- Diagonal between a barrow's beam and the front end of its planter box, one each side.
- Datum: the corner where the beam's top meets the line of the box's front end, at 90°.
- Beam: 32 mm wide. Box board: 19 mm thick, from 22 mm above the beam upward.
- A deck plank fills the corner, reaching 12 mm forward and 22 mm up.
- Pilot holes for 4.2 × 50 mm countersunk screws: one in the beam 90.3 mm ahead of the datum, one in the board's end 90.3 mm above it. Each is square to its face and takes 25 mm of screw.
- The wheel pushes the beam up with 111 N, 183 mm ahead of the datum.
- Heads must not stand proud.
- Made 600 a year, for use in all weathers.

Equal distances to the two pilots call for a 45° strut with two like ends. It is solid HDPE strip, 22 × 42 mm, mitred at both ends and 170 mm along its outer edge. The foot and head then reach 120 mm from the corner, and the inner edge passes clear of the plank.

The wheel's push closes the triangle and presses the mitres against their faces. Along the middle of the strut that is about 111 × 183/64 = 320 N, a light load for this section.

Each screw enters through the sloping edge, square to its mitre. The strip is 42/√2 = 29.7 mm thick along that line. Sinking the head 5 mm leaves 24.7 mm under it, so about 25 mm of the screw bites. The counterbore also hides the head below the slope.

The two ends are mirror images, so one saw stop and one drilling jig make every piece.

The part in CadQuery (millimetres):

```python
"""Brace. The origin is the middle of the outer edge, not the brief's corner: x runs from foot to head, z away from the corner."""

from math import sqrt
import cadquery as cq

EDGE_R = 3                      # eased edges
STRIP_T, STRIP_W = 22, 42       # the strip's thickness and width
BRACE_RUN, BRACE_SINK = 120, 5
BRACE_L = BRACE_RUN * sqrt(2)
FRAME_SCREW = (4.2, 50, 3.3, 4.6)
FLUSH = 0.3                             # a head lies this far below its countersink's rim


def mouth(point, out, sink=0):
    """Where a hole begins: z points out of it."""
    return cq.Workplane(cq.Plane(cq.Vector(*point) - out * sink, xDir=(0, 1, 0), normal=out))


def countersunk(body, screw, mouths):
    """Below a sunk mouth, the countersink is the floor of a counterbore."""
    for m in mouths:
        body = body.copyWorkplane(m).circle(screw[0] + FLUSH).cutBlind(STRIP_W)
        body = body.copyWorkplane(m).cskHole(screw[3], 2 * (screw[0] + FLUSH), 90)
    return body


def brace_holes():
    """Each is square to its mitre: the foot's, then the head's."""
    return [mouth((e * (BRACE_L / 2 - STRIP_W), 0, 0), cq.Vector(-e, 0, 1).normalized(), BRACE_SINK) for e in (-1, 1)]


mitred = (
    cq.Workplane("XZ")
    .polyline([
        (-BRACE_L / 2, 0),
        (BRACE_L / 2, 0),
        (BRACE_L / 2 - STRIP_W, -STRIP_W),
        (-BRACE_L / 2 + STRIP_W, -STRIP_W),
    ])
    .close()
    .extrude(STRIP_T, both=True)
)

brace = (
    cq.Workplane("XY", origin=(0, 0, -STRIP_W))
    .box(BRACE_L, STRIP_T, STRIP_W, centered=(True, True, False))
    .edges("|X")
    .fillet(EDGE_R)
    .intersect(mitred)
)
brace = countersunk(brace, FRAME_SCREW, brace_holes())

result = brace
```
